Under a wheelchair's seat, the electronics sit below a cover with an open strip along its top. This piece closes the strip. Staff must see the lamps through it and remove it with the seat in place.

- Datum: the middle of four M3 threaded holes at x = ±35, y = ±65 mm; x points to the rear.
- The strip is 116 mm wide, between y = ±58, and runs from x = -120 to 102.
- A fixed column, 50.8 mm across, rises through it at x = -85, y = 0.
- A 96 mm rubber collar on the column lies on top and sheds drips.
- An upright panel stands at x = 185.
- No load but a hand's touch.
- Ten a year.

The column never comes out, so a plain hole would trap the lid. A slot open to the front lets it slide off rearward. It needs 60 mm to pass the column, and the panel leaves 83.

The slot is 53.8 mm wide, 1.5 mm clear of the column on each side. Its front corners lie 44 mm from the column's axis, so the 48 mm radius of the collar covers all of it.

The lid is 222 × 150 mm and laps each side of the strip by 17 mm, with room there for the screws. Smoked acrylic, 3 mm thick, shows the lamps. It is cut flat by laser and needs no tooling. The 4 mm holes leave the M3 screws free, so the sheet can expand without cracking.

The part in CadQuery (millimetres):

```python
"""Hood lid. Its fork slides off the seat column."""

import cadquery as cq

COLUMN_X = -85
COLUMN_D = 50.8
HOOD_NOSE = -120
HOOD_REAR = 102
HOOD_T = 3
HOOD_SCREWS = (35, 65)
HOOD_LID_HALF = 75

lid = (
    cq.Workplane("XY")
    .center((HOOD_NOSE + HOOD_REAR) / 2, 0)
    .rect(HOOD_REAR - HOOD_NOSE, 2 * HOOD_LID_HALF)
    .extrude(HOOD_T)
    .edges("|Z")
    .fillet(6)
)

fork = (
    cq.Workplane("XY")
    .center(HOOD_NOSE, 0)
    .slot2D(2 * (COLUMN_X - HOOD_NOSE) + COLUMN_D + 3, COLUMN_D + 3)
    .extrude(HOOD_T)
)

result = (
    lid.cut(fork)
    .faces(">Z")
    .workplane(origin=(0, 0, HOOD_T))
    .rarray(2 * HOOD_SCREWS[0], 2 * HOOD_SCREWS[1], 2, 2)
    .hole(4)
)
```
